One cheek of a robot's shoulder is an open pocket in which a cable bundle coils and uncoils as the arm swings. This part closes it to IP40, and must come off for service. Measured from the arm's swing axis, the cheek's flat face has a 95 mm radius above and narrows below, where it ends 150 mm under the axis; the pocket's opening in this face reaches 130 mm below the axis, and M4 threads 10 mm deep lie at (0, 85), (±83, 18) and (±59, −80). The moving bundle can stand about 3 mm proud of the face. People and workpieces brush past the outside, which must match the painted arm. 1,500 are wanted each year.

The cover carries no load but needs a good surface and room inside, so it is a shallow moulded PC-ABS lid, which also takes paint.

It stands 10 mm off the cheek with a 2.8 mm wall. That leaves 5.7 mm inside at the rim and 7.2 mm in the middle, so the bundle's 3 mm passes freely. The top is crowned by 1.5 mm.

The outline stays 0.3 mm inside the cheek's edge, so a small casting error doesn't leave the cover overhanging. Below, it ends 148 mm under the axis, 18 mm past the pocket's opening and 2 mm short of the face's end.

Five 15 mm bosses stand on the threads. Each M4 x 10 screw clamps a 3.5 mm floor at the bottom of a well, so its head lies below the surface where people brush past.

The sides have 2° of draft and the wells at least 1°, all along one line, so the mould needs no slides.

CAD program (CadQuery, mm):

```python
"""Shoulder cover."""

import math
import cadquery as cq

COVER_WALL, COVER_DRAFT, WELL_FLOOR = 2.8, 2, 3.5
CLEARANCE = {3: 3.4, 4: 4.5, 5: 5.5, 6: 6.6, 8: 9}
HEAD = {3: (5.5, 2.5), 4: (7, 3), 5: (8.5, 4), 6: (10, 5)}  # cap screws: head, key
CHEEK = 95
CHEEK_CHIN = 54
CHEEK_DROP = 138
SHOULDER_COVER = 10
FAR_COVER_SCREWS = [(0, 85), (-83, 18), (83, 18), (-59, -80), (59, -80)]


def near(a, b):
    return abs(a - b) < 0.1


def polar(centre, radius, angle):
    return centre[0] + radius * math.cos(angle), centre[1] + radius * math.sin(angle)


def cones(points, radius, height, draft, z=0):
    """Upright cones, widening upwards."""
    cone = cq.Solid.makeCone(radius, radius + height * math.tan(math.radians(draft)), height)
    return cq.Workplane("XY", origin=(0, 0, z)).pushPoints(points).eachpoint(cone)


def shoulder_cover_outline(inset):
    """A large arc, its two tangents, and a shallower arc below with rounded corners."""
    top, bottom, corner = CHEEK - 0.3, 84, 26
    low = -64  # centre of the bottom arc
    sin = (CHEEK - CHEEK_CHIN) / CHEEK_DROP
    cos = math.sqrt(1 - sin * sin)

    # centre of the right corner's arc
    across = top - corner + low * sin
    along = math.sqrt((bottom - corner) ** 2 - across**2)
    centre = (across * cos - along * sin, low - across * sin - along * cos)

    side = -math.asin(sin)
    chin = math.atan2(centre[1] - low, centre[0])
    a = polar((0, 0), top - inset, side)
    b, c, d = [polar(centre, corner - inset, angle) for angle in (side, (side + chin) / 2, chin)]
    return (
        cq.Workplane("XY")
        .moveTo(*a)
        .threePointArc((0, top - inset), (-a[0], a[1]))
        .lineTo(-b[0], b[1])
        .threePointArc((-c[0], c[1]), (-d[0], d[1]))
        .threePointArc((0, low - bottom + inset), d)
        .threePointArc(c, b)
        .close()
    )


def dome(outline, wall, height, crown, run, edge):
    """A crowned lid over an outline; with a wall, the room inside it."""
    rim = height - crown - wall
    return (
        outline(wall)
        .extrude(rim, taper=COVER_DRAFT)
        .faces(">Z")
        .wires()
        .toPending()
        .extrude(crown, taper=math.degrees(math.atan((run - wall) / crown)))
        .edges()
        .filter(lambda e: near(e.Center().z, rim))
        .fillet(edge - wall)
    )


def shoulder_dome(wall):
    return dome(shoulder_cover_outline, wall, SHOULDER_COVER, 1.5, 19, 6)


def make_shoulder_cover():
    # Screw bosses, left standing in the room
    room = shoulder_dome(COVER_WALL).cut(cones(FAR_COVER_SCREWS, 15 / 2, 15, COVER_DRAFT))
    return (
        shoulder_dome(0)
        .cut(room)
        .cut(cones(FAR_COVER_SCREWS, CLEARANCE[4] / 2, WELL_FLOOR, 1))
        .cut(cones(FAR_COVER_SCREWS, HEAD[4][0] / 2 + 0.4, 12, COVER_DRAFT, WELL_FLOOR))
    )


result = make_shoulder_cover()
```
